- Seals the hand-tightened filler cap of a drone's spray tank.
- Datum: the neck's axis and end face.
- Neck: flat end face from 44 to 60 mm across.
- A strainer hangs in the neck. Its rim lies on that face, 49 mm across and 1.5 mm high, and can shift sideways by 0.3 mm.
- Cap: its ceiling stands 1.6 mm above the face when closed, and 1.4 mm above it beyond 57 mm across. Its thread narrows to 57.8 mm; behind that is a groove 61.2 mm across and 4 mm high.
- The seal has to stay in the cap when the tank is open, and come out by hand for cleaning.
- Liquid splashes on it, without pressure; some mixes contain oily solvents.
- Quantity: 2,000 a year.

Oily solvents decide the rubber: EPDM would swell in them, so I take FKM. A flat ring is enough, because the liquid has no pressure. It is cut from 2 mm sheet with a steel-rule die, which costs little at 2,000 a year.

The cap closes to 1.6 mm, so the ring is squeezed by 0.4 mm, a fifth of its thickness, and by 0.6 mm at its rim. That takes up small unevenness in moulded faces at hand torque.

The outside is 60.8 mm. That is 3 mm more than the thread's crests, so the ring has to be pressed past them, and it then lies in the 61.2 mm groove without being squeezed sideways. The hole is 52 mm, because the ring must keep clear of the strainer's rim: the strainer can shift by 0.3 mm and the ring by 0.2 mm. A hole of 49.4 mm would clear the rim by only 0.2 mm all round, so the ring could land on it and hold the cap open. Closing to 1.6 mm would also displace 420 mm³ of rubber. The inner half of the band would send about 170 mm³ of that toward the strainer, where the gap at the rim would have room for only 50 mm³, so the ring would jam against the rim. The 52 mm hole clears the rim by 1.5 mm, the gap there takes 380 mm³ against 340 mm³ displaced, and a band 4 mm wide is left on the neck's face.

The model, in build123d:

```python
"""Filler gasket."""

import math
from build123d import *

COARSE = {3: 0.5, 4: 0.7, 5: 0.8}  # ISO 261 pitches
LEAD_IN = 0.5
FILLER_D = 60
FILLER_BORE = 44
GASKET_T = 2
CUT = Mode.SUBTRACT


def tan(a):
    return math.tan(math.radians(a))


def turned(points):
    """The solid that a list of (r, z) sweeps about Z."""
    return Solid.revolve(Face(Wire.make_polygon([(r, 0, z) for r, z in points])), 360, Axis.Z)


def drill(holes):
    """Drills, reams and taps the piece in hand."""
    for hole in holes:
        r, core = hole.d / 2, (hole.d - COARSE[hole.d] if hole.thread else hole.d) / 2
        side = [(r, 0), (r, hole.thread), (core, hole.thread)] if 0 < hole.thread < hole.depth else [(r, 0)]
        last = side[-1][0]
        add(Plane(hole.at, z_dir=hole.along) * turned([(0, 0), *side, (last, hole.depth), (0, hole.depth + last * tan(31))]), mode=CUT)


GASKET_LIP = 0.4
FILLER_GASKET = (FILLER_D + 2 * GASKET_LIP, FILLER_BORE + 8)  # the hole clears the strainer's rim and leaves room for the squeezed rubber
d = FILLER_GASKET[0]
wall = (FILLER_GASKET[0] - FILLER_GASKET[1]) / 2
length = GASKET_T
holes = ()
lead_in = ()

with BuildPart() as piece:
    with BuildSketch():
        Circle(d / 2)
        Circle(d / 2 - wall, mode=CUT)
    extrude(amount=length)
    for z in lead_in:
        chamfer(piece.edges().filter_by_position(Axis.Z, z - 0.01, z + 0.01).sort_by(SortBy.LENGTH)[-1], LEAD_IN)
    drill(holes)

result = piece.part
```
